Where a tap-off box plugs into a busbar run, its sprung jaws slide over the edge of an aluminium bar 75 mm wide and 6 mm thick, with 1.5 mm edge radii. Design the contact surface for that edge. The jaws come through an opening 11 mm wide along the bar, and the bar can shift about 1 mm lengthwise as it warms. With the surface already in place, the bar is threaded through insulating supports whose slots are 8.4 mm high from 19.8 to 39.8 mm out from the bar's centreline. Plugging is done off load but with the bar live, many times over the years; 320,000 pieces are needed annually.

Bare aluminium grows an oxide that a sliding jaw can't be trusted to break, so the edge gets a copper skin, silvered on its faces. I fold it as a U from 0.8 mm strip, 6 mm inside to sit on the bar and with 1.5 mm inside radii to match its edges. Both jaws then meet the same metal, and the U locates itself for ultrasonic welding.

Over the copper the edge is 7.6 mm thick, which leaves 0.4 mm a face in the 8.4 mm slots. The legs reach in to 22.9 mm from the bar's centreline, inside the slots' wide ends. A length of 24 mm leaves 6.5 mm each side of the 11 mm opening, far more than the bar's 1 mm shift. With 320,000 a year and two plain bends, a progressive die makes it.

The part in build123d (millimetres):

```python
"""Contact pad."""

from build123d import *

BAR_W = 75
BAR_T = 6
BAR_R = 1.5
PAD_L = 24
PAD_LAP = 15
PAD_T = 0.8
PAD_Y, PAD_Z = (BAR_W + PAD_T) / 2, (BAR_T + PAD_T) / 2
PAD_FOLD = ([(PAD_Y - PAD_LAP, -PAD_Z), (PAD_Y, -PAD_Z), (PAD_Y, PAD_Z), (PAD_Y - PAD_LAP, PAD_Z)], [BAR_R] * 2, PAD_T)


def folded(fold, length):
    """Adds a folded strip along x, centred on x = 0."""
    points, radii, t = fold
    with BuildSketch(Plane.YZ) as section:
        with BuildLine():
            FilletPolyline(points, radius=[r + t / 2 for r in radii])
        trace(line_width=t)
    extrude(section.sketch, length / 2, both=True)


with BuildPart() as pad:
    folded(PAD_FOLD, PAD_L)

result = pad.part
```
